This part grips a spot welding gun's fixed arm, a copper bar 65 mm across, and feeds current into it. Origin: the arm's axis at the mounting face; X forward, Y up, Z sideways. Four M10 screws at Y −20 and 45, Z ±46 come from the front, in insulating bushes 13 across with 21 mm collars. A laminated link, 12 thick, brings the current to a face at Y 66. Its two M10 screws sit at X 71, Z −3 and 23. Below, other screw heads reach up to Y −59. The weld pulls the arm forward with 6 kN, along a line at Y −105. Current is 9 kA in bursts, heating as 2,000 A would. The arm must come out for replacement. 3,000 a year.

The holder is both clamp and conductor, so it is milled from one block of hardened copper, 90 long, 124 wide and 122 high. An aluminium or steel clamp would need a separate current joint on the arm.

The arm passes through a 65 mm bore, slit 2 mm wide at the bottom. Two M10 screws cross the slit. At 20 kN each, and 0.15 friction on both halves, they hold 12 kN lengthways, twice the weld's pull.

That pull also tips the holder about its upper edge: 6 × 171/86 gives about 11 kN on the lower pair of fixing screws after the upper pair's share, or 5.6 kN each. The screws bear on a foot 40 mm thick, in pockets 23 across that clear the bushes' collars.

The top is flat for the link, with 33 mm of copper over the bore for its threads.

The model, in build123d:

```python
"""Arm holder. Here x counts from the gun's rear face, so the mounting face, the brief's X 0, lies at x = 204; y and z are as in the brief."""

import math
from collections import namedtuple
from build123d import *

Bolts = namedtuple("Bolts", "plane points m length grip washer", defaults=[0])  # the face under the heads, places on it, thread, length, thickness clamped, the washer's share of that


def up(z, x=0, y=0):
    return Plane((x, y, z), (1, 0, 0), (0, 0, 1))


def left(y, x=0, z=0):
    return Plane((x, y, z), (1, 0, 0), (0, 1, 0))


def front(x, y=0, z=0):
    return Plane((x, y, z), (0, 1, 0), (1, 0, 0))


def corners(width, height):
    return [(width / 2, height / 2), (-width / 2, height / 2), (-width / 2, -height / 2), (width / 2, -height / 2)]


def washered(bolts):
    """The same screws with a washer under each head."""
    thick = WASHERS[bolts.m][2]
    return bolts._replace(plane=bolts.plane.offset(thick), grip=bolts.grip + thick, washer=thick)


PITCH = {3: 0.5, 4: 0.7, 5: 0.8, 6: 1, 8: 1.25, 10: 1.5, 12: 1.75, 16: 2, 20: 2.5, 30: 2}
CLEARANCE = {3: 3.4, 4: 4.5, 5: 5.5, 6: 6.6, 8: 9, 10: 11, 12: 13.5, 16: 17.5, 20: 24}
COUNTERBORE = {4: 8, 5: 10, 6: 11, 8: 15, 10: 18, 12: 20, 16: 26}
WASHERS = {5: (5.7, 9, 1), 10: (10.5, 20, 2), 12: (13, 24, 3)}  # bore, outside, thickness; the first seals, the others are hardened, under heads that bear on aluminium or insulation
LEAD_IN = 0.8
GUN_FRONT = (175, 200)
INSULATOR, HOLDER_FOOT, SLEEVE = 4, 40, (13, 21, 3)  # the bushes: outside, collar, its height
ARM_ROOT = GUN_FRONT[1] + INSULATOR
HOLDER = (90, -56, 66, 124)  # long, y from, to, wide
HOLDER_SEAT = front(ARM_ROOT + HOLDER_FOOT)
HOLDER_BOLTS = washered(Bolts(HOLDER_SEAT.offset(SLEEVE[2]), [(y, z) for y in (-20, 45) for z in (46, -46)], 10, 70, INSULATOR + HOLDER_FOOT + SLEEVE[2]))
HOLDER_CLAMP = Bolts(up(HOLDER[3] / 2 - 14), [(ARM_ROOT + 25, -44), (ARM_ROOT + 68, -44)], 10, 70, HOLDER[3] / 2 - 13)
LINK, LINK_Z = (56, 12), 10  # laminated, from the fixed pole to the holder: wide, thick
LINK_BOLTS = [Bolts(front(GUN_FRONT[1] + LINK[1], 102, LINK_Z), [(0, 13), (0, -13)], 10, 25, LINK[1]), Bolts(left(HOLDER[2] + LINK[1], 275, LINK_Z), [(0, 13), (0, -13)], 10, 25, LINK[1])]
GUN_ARM_D = 65


def belt(circles):
    """The outline that runs anticlockwise round circles (x, y, radius); a negative radius is a hollow."""
    normals = [math.atan2(b[1] - a[1], b[0] - a[0]) - math.acos((a[2] - b[2]) / math.dist(a[:2], b[:2])) for a, b in zip(circles, circles[1:] + circles[:1])]
    at = lambda c, angle: (c[0] + c[2] * math.cos(angle), c[1] + c[2] * math.sin(angle))
    edges = []
    for k, circle in enumerate(circles):
        come, go = normals[k - 1], normals[k]
        if circle[2]:
            turn = (go - come) % math.tau - (math.tau if circle[2] < 0 else 0)
            edges.append(Edge.make_three_point_arc(at(circle, come), at(circle, come + turn / 2), at(circle, go)))
        edges.append(Edge.make_line(at(circle, go), at(circles[(k + 1) % len(circles)], go)))
    return Face(Wire(edges))


def outline(points):
    """A polygon; a third number rounds that corner."""
    if sum(a[0] * b[1] - a[1] * b[0] for a, b in zip(points, points[1:] + points[:1])) < 0:
        points = points[::-1]
    circles = []
    for k, point in enumerate(points):
        here, radius = Vector(point[:2]), point[2] if len(point) > 2 else 0
        come, go = (here - Vector(points[k - 1][:2])).normalized(), (Vector(points[(k + 1) % len(points)][:2]) - here).normalized()
        if radius:
            here += (go - come).normalized() * radius / math.cos(math.radians(come.get_angle(go)) / 2)
        circles.append((here.X, here.Y, math.copysign(radius, come.cross(go).Z)))
    return belt(circles)


def oblong(width, height, radius=0, x=0, y=0):
    return outline([(x + u, y + v, radius) for u, v in corners(width, height)])


def slab(plane, sketch, height, draft=0, edge=0, both=False, mode=Mode.ADD):
    """A sketch raised from the plane (or sunk, if height is negative), with draft, and with its far edge or both edges rounded."""
    with BuildPart(mode=Mode.PRIVATE) as block:
        extrude(sketch, abs(height), dir=(0, 0, 1), taper=draft)
        if edge:
            ends = block.faces().filter_by(Plane.XY).sort_by(Axis.Z)
            fillet(ends[-1].edges() + (ends[0].edges() if both else []), edge)
    add(plane.location * (block.part if height > 0 else block.part.mirror(Plane.XY)), mode=mode)


FEATURES = []


def note(kind, label, **sizes):
    FEATURES.append(dict(kind=kind, label=label, **sizes))


def holes(plane, points, profile):
    tool = Solid.revolve(Plane.XZ * outline([(0, profile[0][1]), *profile, (0, profile[-1][1])]), 360, Axis.Z)
    add([plane.location * Pos(*point) * tool for point in points], mode=Mode.SUBTRACT)


def bored(label, plane, diameter, depth, rough=0, above=0, lead=LEAD_IN):
    """A seat with a flat floor, opened from a rough hole."""
    note("bore", label, plane=plane, d=diameter, depth=depth, rough=rough, above=above, lead=lead)
    mouth = [(diameter / 2, -lead), (diameter / 2 + lead, 0)] if lead else [(diameter / 2, above)]
    holes(plane, [(0, 0)], [(diameter / 2, -depth), *mouth])


def drilled(label, plane, points, diameter, depth, above=0, ream=False):
    note("drill", label, plane=plane, points=points, d=diameter, depth=depth, above=above, ream=ream)
    holes(plane, points, [(diameter / 2, -depth), (diameter / 2, above)])


def sunk(label, plane, points, diameter, above):
    """Counterbores or spot faces whose floor is the plane."""
    note("sink", label, plane=plane, points=points, d=diameter, above=above)
    holes(plane, points, [(diameter / 2, 0), (diameter / 2, above)])


def tapped(label, plane, points, m, depth, pitch=None, drill=None):
    pitch = pitch or PITCH[m]
    drill = drill or depth + 2 * pitch
    note("tap", label, plane=plane, points=points, m=m, pitch=pitch, depth=depth, drill=drill)
    holes(plane, points, [((m - pitch) / 2, -drill), ((m - pitch) / 2, -depth), (m / 2, -depth), (m / 2, 0)])


def cleared(label, bolts, sink=0, beyond=1):
    seat = bolts.plane.offset(-bolts.washer)
    if sink:
        sunk(label, seat, bolts.points, WASHERS[bolts.m][1] + 2 if bolts.washer else COUNTERBORE[bolts.m], sink)
    drilled(label, seat, bolts.points, CLEARANCE[bolts.m], bolts.grip - bolts.washer + beyond)


def threaded_for(label, bolts, through=0):
    depth = through + 2 * PITCH[bolts.m] if through else bolts.length - bolts.grip + max(2, math.ceil(1.5 * PITCH[bolts.m]))
    tapped(label, bolts.plane.offset(-bolts.grip), bolts.points, bolts.m, depth)


def profiled(plane, sketch, thickness):
    """A plate milled all round, under the plane."""
    note("profile", "outline", plane=plane, sketch=sketch, depth=thickness)
    slab(plane, sketch, -thickness)


def holder_outline(margin=0):
    _, low, high, wide = HOLDER
    return outline([(y, way * (wide / 2 + margin), radius + margin) for y, way, radius in ((low - margin, -1, 6), (high + margin, -1, 20), (high + margin, 1, 20), (low - margin, 1, 6))])


length, low, *_ = HOLDER
face = front(ARM_ROOT + length)
with BuildPart() as holder:
    profiled(face, holder_outline(), length)
    bored("arm", face, GUN_ARM_D, length + 1)
    sunk("fixing screws", HOLDER_SEAT, HOLDER_BOLTS.points, SLEEVE[1] + 2, length - HOLDER_FOOT)
    drilled("insulating bushes", HOLDER_SEAT, HOLDER_BOLTS.points, SLEEVE[0], HOLDER_FOOT + 1)
    cleared("clamp screws", HOLDER_CLAMP, 14, 0)
    threaded_for("clamp screws", HOLDER_CLAMP)
    threaded_for("link", LINK_BOLTS[1])
    note("slit", "clamp slit", plane=up(1), width=2, start=(ARM_ROOT, low), end=(ARM_ROOT + length, low), depth=-low - GUN_ARM_D / 2 + 2)
    slab(up(-1), oblong(length, -low, 0, ARM_ROOT + length / 2, low / 2), 2, mode=Mode.SUBTRACT)

result = holder.part
```
